Each of a drone's two removable wing panels ends in a rib, 400 a year. It passes the wing's twist from the skins to two carbon sleeves, and carries the latch pin and the connector. Datum: the root's leading edge, x aft, z up from the chord line.

- Skins: chord 304 mm, about 38 mm deep outside; the inside surface is supplied.
- Sleeves: 27 mm across at x 118, z 8.8, and 14 mm at x 215, z 7.5. In the cold the skins creep 0.8 mm along them.
- Latch pin: M4 stud at x 148, z 12.
- Connector: body 41 × 10.6 mm at x 62, z 6.5, with M3 screws 47 mm apart.
- A 3 mm plywood plate is glued on behind, from x 94 aft, and shares the load.

A hard landing twists the root by 22 N m. Expect −10 to 40 °C.

The sleeves stand 97 mm apart, so 22 N m becomes a pair of 227 N forces. On the smaller sleeve, over this rib and the plate behind it, that is 227 / (14 × 6) = 2.7 MPa. Laser-cut 3 mm birch plywood carries it and bonds well to the skins.

The sleeve holes are 0.3 mm over size and stay unglued, because the skins have to creep along the carbon.

The connector gets a 41.4 × 11 mm window, crossed by a 3.2 mm slot whose ends take the M3 screws. The pin's hole is 4.2 mm. A lightening hole lies between the pin and the rear sleeve, where the second plate covers it.

The weak spot is under the main sleeve: the wing's depth leaves only about 2 mm of wood there, so the rib relies on the plate behind it.

The model, in FreeCAD:

```python
"""Root rib."""

import math

import FreeCAD as App
import Part
from FreeCAD import Vector

PLY = 3
ROOT_Y = 103
HALF_SPAN = 1250
WING_WALL = {1: 0.93, -1: 1.03}
WING_BOND = 0.19
RIB_WALL = {side: wall + WING_BOND for side, wall in WING_WALL.items()}
WING = [
    (ROOT_Y, 0, 304, 1),
    (415, 31, 311, 1),
    (700, 68, 317, 1),
    (900, 104, 322, 1),
    (1090, 159, 326, 1),
    (1188, 204, 332, 1),
    (1232, 246, 336, 0.9),
    (HALF_SPAN, 289, 337, 0.5),
]
UPPER_CURVE = (0.2, 0.2, -0.19)  # the section's shape terms, 12.5% thick
LOWER_CURVE = (0.13, -0.2, 0.11)
TRAILING_EDGE = 0.7  # each skin's share of the edge
ROOT_RIB_PLAY = 0.3  # it slides on the sleeves
MAIN_JOINER = dict(x=118, z=8.8, d=25, wall=1.5, half=405, sleeve=425)
REAR_JOINER = dict(x=215, z=7.5, d=12, wall=1, half=255, sleeve=264)
SLEEVE_WALL = 1
ROOT_PLUG_X, ROOT_PLUG_Z = 62, 6.5
DSUB_HOLES = 47
DSUB_BODY = (41, 10.6, 4.5)
PIN_X, PIN_Z = 148, 12


def even(rows, count, sizes):
    """Rows at even steps, on curves that pass through the given ones and never overshoot them."""
    steps = [math.hypot(b[0] - a[0], max(abs(b[i] - a[i]) for i in sizes)) for a, b in zip(rows, rows[1:])]
    rates = [[(v - u) / h for u, v in zip(a, b)] for a, b, h in zip(rows, rows[1:], steps)]
    slopes = [rates[0], *([2 * p * q / (p + q) if p * q > 0 else 0 for p, q in zip(a, b)] for a, b in zip(rates, rates[1:])), rates[-1]]
    out = []
    for i in range(count):
        s, k = i * sum(steps) / (count - 1), 0
        while k < len(steps) - 1 and s > steps[k]:
            s, k = s - steps[k], k + 1
        t, h = s / steps[k], steps[k]
        out.append(tuple((1 + 2 * t) * (1 - t) ** 2 * a + t * (1 - t) ** 2 * h * p + t * t * (3 - 2 * t) * b + t * t * (t - 1) * h * q
                         for a, b, p, q in zip(rows[k], rows[k + 1], slopes[k], slopes[k + 1])))
    return out


def between(rows, at):
    """The row at a place between two of the given ones."""
    k = min(max(sum(r[0] <= at for r in rows), 1), len(rows) - 1)
    t = (at - rows[k - 1][0]) / (rows[k][0] - rows[k - 1][0])
    return tuple(a + t * (b - a) for a, b in zip(rows[k - 1], rows[k]))


def ordinate(curve, u):
    """Height of a wing section over its chord, for a chord of one."""
    return math.sqrt(u) * (1 - u) * (curve[0] + curve[1] * u + curve[2] * u * u)


def spline(points):
    curve = Part.BSplineCurve()
    curve.interpolate(Points=points, Parameters=[float(k) for k in range(len(points))])
    return curve.toShape()


CURVES = {1: UPPER_CURVE, -1: LOWER_CURVE}
WING_ROWS = even(WING, 200, (1, 2))


def wing_height(side, x, y, wall=0.0):
    """z of the upper (1) or lower (-1) surface, or of one that lies a wall further in."""
    _, start, end, factor = between(WING_ROWS, y)
    high = lambda u: (end - start) * factor * ordinate(CURVES[side], u) + TRAILING_EDGE * u
    u = (x - start) / (end - start)
    return side * (high(u) - wall * math.hypot(1, (high(u) - high(u - 1e-4)) / (1e-4 * (end - start))))


def closed_section(tops, bottoms):
    """A wing section from its two sides, each given from nose to tail."""
    return Part.Wire([
        spline(tops),
        Part.makeLine(tops[-1], bottoms[-1]),
        spline(bottoms),
        Part.makeLine(bottoms[0], tops[0]),
    ])


def wing_section(y, x0, x1, walls, reach=0.0):
    """The wing's section between two x, inside the upper (1) and the lower (-1) wall, and clear of them over reach to each side."""
    xs = [x0 + (x1 - x0) * (k / 14) ** 1.6 for k in range(15)]
    sides = [[Vector(x, -PLY / 2, side * min(side * wing_height(side, x, y + d, walls[side]) for d in (-reach, reach))) for x in xs]
             for side in (1, -1)]
    return Part.Face(closed_section(*sides))


def hull(first, second):
    """The outline around two circles, each given as x, z and radius."""
    (x0, z0, r0), (x1, z1, r1) = first, second
    turn = math.atan2(z1 - z0, x1 - x0)
    lean = math.acos((r0 - r1) / math.hypot(x1 - x0, z1 - z0))

    def point(circle, angle):
        x, z, r = circle
        return Vector(x + r * math.cos(angle), -PLY / 2, z + r * math.sin(angle))

    a, b = point(first, turn + lean), point(first, turn - lean)
    c, d = point(second, turn - lean), point(second, turn + lean)
    return Part.Face(Part.Wire([
        Part.Arc(a, point(first, turn + math.pi), b).toShape(),
        Part.makeLine(b, c),
        Part.Arc(c, point(second, turn), d).toShape(),
        Part.makeLine(d, a),
    ]))


def lightening(y, x0, x1, rim=4.5):
    circles = []
    for x, way in ((x0, 1), (x1, -1)):
        r = 0
        for _ in range(4):
            top, bottom = (wing_height(side, x + way * r, y, RIB_WALL[side] + rim) for side in (1, -1))
            r = (top - bottom) / 2
        circles.append((x + way * r, (top + bottom) / 2, r))
    return hull(*circles)


def sleeve_d(joiner):
    return joiner["d"] + 2 * SLEEVE_WALL


def round_hole(x, z, r):
    return Part.makeCylinder(r, PLY, Vector(x, -PLY / 2, z), Vector(0, 1, 0))


y = ROOT_Y + PLY / 2
through = Vector(0, PLY, 0)
part = wing_section(y, 5, 280, RIB_WALL, PLY / 2).extrude(through)

for joiner in (MAIN_JOINER, REAR_JOINER):
    part = part.cut(round_hole(joiner["x"], joiner["z"], (sleeve_d(joiner) + ROOT_RIB_PLAY) / 2))
part = part.cut(round_hole(PIN_X, PIN_Z, 2.1))

width, height = DSUB_BODY[0] + 0.4, DSUB_BODY[1] + 0.4
body = Part.makeBox(width, PLY, height, Vector(ROOT_PLUG_X - width / 2, -PLY / 2, ROOT_PLUG_Z - height / 2))
body = body.makeFillet(2, [e for e in body.Edges if e.BoundBox.YLength > PLY / 2])
part = part.cut(body)
slot = hull((ROOT_PLUG_X - DSUB_HOLES / 2, ROOT_PLUG_Z, 1.6), (ROOT_PLUG_X + DSUB_HOLES / 2, ROOT_PLUG_Z, 1.6))
part = part.cut(slot.extrude(through))

part = part.cut(lightening(y, PIN_X + 12, REAR_JOINER["x"] - 13).extrude(through))

result = part
Part.show(result)
```
